- Turns a row of LEDs into an even bar of light in the front cover of a service robot.
- Datum: the slot's centre on the cover's outer face, z outward.
- The cover is 3 mm thick and curved about a vertical axis, outer radius 1,600. The slot is 84 x 12 mm with 5 mm corners, and a bevel runs in from the face to z = -1.5.
- The LED bar, 76 x 10 x 2 mm, is stuck on from behind and needs a flat seat.
- A sensor body 18 mm across stands behind the cover, 62 mm to one side and 5 mm higher; left or right depends on the lamp.
- No load beyond wiping. Indoors.
- Two lamps per robot, 3,000 a year.

Light has to spread between the LEDs and the slot, so the part is one moulding in diffusing polycarbonate, 3.5 mm thick in the middle.

A flange of 96 x 20 mm lies behind the cover and overlaps the slot by 6 mm at the ends and 4 mm above and below, which gives the adhesive its area. Its front is curved to 1,597 mm, the radius of the cover's inner face, so the bond stays even. Its back is flat for the LED bar, and also makes a simple parting face for the mould.

A raised nose of 82.5 x 11 mm centres the guide in the slot, with 0.75 mm free at each end and 0.5 above and below. It stops at z = -2, just behind the bevel, where a wiping cloth hardly catches it. The flange's end stays 5 mm from the sensor. The part is symmetrical, so one mould serves both lamps.

CAD program (OpenSCAD, mm):

```openscad
// Lamp guide. The light guide behind a slot of the front cover. Z points outward from the cover's face.

$fn = 96;

WALL = 3;
BASE_END = [243, 225, 95, 1600];
LAMP_SIZE = [84, 12];

module rounded_rectangle(x, y, r) {
    offset(r = r) square([x - 2 * r, y - 2 * r], center = true);
}

// The strip under the curved inside of the cover, along y.
module below_cover() {
    rotate([90, 0, 0])
        linear_extrude(height = 40, center = true)
            intersection() {
                translate([0, -BASE_END[3]]) circle(r = BASE_END[3] - WALL, $fn = 2880);
                translate([-LAMP_SIZE[0], -10]) square([2 * LAMP_SIZE[0], 10]);
            }
}

union() {
    intersection() {
        translate([0, 0, -WALL - 2.5])
            linear_extrude(height = WALL + 1)
                rounded_rectangle(LAMP_SIZE[0] + 12, LAMP_SIZE[1] + 8, 3);
        below_cover();
    }
    translate([0, 0, -WALL - 1])
        linear_extrude(height = 2)
            rounded_rectangle(LAMP_SIZE[0] - 1.5, LAMP_SIZE[1] - 1, 4.5);
}
```
